Solution leaves a drone's tank through this fitting, which joins a suction tube inside to a dosing valve outside. We need 50 a year.

Datum is the outer face of the tank's end wall, 0.8 mm of 5052 aluminium. The valve has an M10 × 1 tail, 8 mm long, and its shoulder must seat 10 mm outside the wall, because its stem has to meet a fixed servo. The suction tube is aluminium, 8 mm outside with a 1 mm wall. It starts 3 mm inside the datum and runs straight inward from there.

The liquid is oil-based, at 0.1 bar with relief at 0.15. The valve and a small meter hang from the fitting, under 0.1 kg in all. Nothing may leak, and the fitting can't be reached from inside once the tank is closed.

A wall of 0.8 mm can't hold a thread, so the port is a turned boss of 6061-T6, which welds to both wall and tube. Outside it is 17 mm in diameter and 10 mm long. This puts the valve's shoulder where the servo needs it and takes the whole 8 mm tail.

A 14 mm spigot passes through the wall and centres the boss, while the step to 17 mm sets its depth. Inside, the spigot tapers to 11 mm, which leaves a 1.45 mm lip round the suction tube, thin enough to weld to the tube's 1 mm wall. The tube sits 5 mm deep in an 8.1 mm bore.

The model shows the outer end at the thread's full 10 mm, which would leave nothing to tap. It must be bored 9 mm, the tapping size for M10 × 1. The thread is cut after welding, so heat can't distort it. It is parallel and doesn't seal by itself, so the valve's tail goes in with an oil-resistant thread sealant. A washer under the shoulder would move the stem away from the servo.

The model, in CadQuery:

```python
"""Tank port. The plain 10 mm bore stands for the M10 x 1 thread: bore it 9 mm and tap it."""

import cadquery as cq

PORT_SPIGOT = 14
PORT_D = 17
PORT_L = 10
PORT_REACH = 8
PORT_BORE = 9
PICK_UP_D = 8
PICK_UP_SEAT = 5
PORT_OUTSIDE = [(PICK_UP_D / 2 + 1.5, PORT_REACH), (PORT_SPIGOT / 2, PORT_REACH / 2), (PORT_SPIGOT / 2, 0), (PORT_D / 2, 0), (PORT_D / 2, -PORT_L)]
PORT_INSIDE = [(PICK_UP_D / 2 + 0.05, PORT_REACH), (PICK_UP_D / 2 + 0.05, PORT_REACH - PICK_UP_SEAT), (PORT_BORE / 2, PORT_REACH - PICK_UP_SEAT), (PORT_BORE / 2, 0), (5, 0), (5, -PORT_L)]

result = (
    cq.Workplane("XZ")
    .polyline(PORT_INSIDE + PORT_OUTSIDE[::-1])
    .close()
    .revolve(360, (0, 0), (0, 1))
)
```
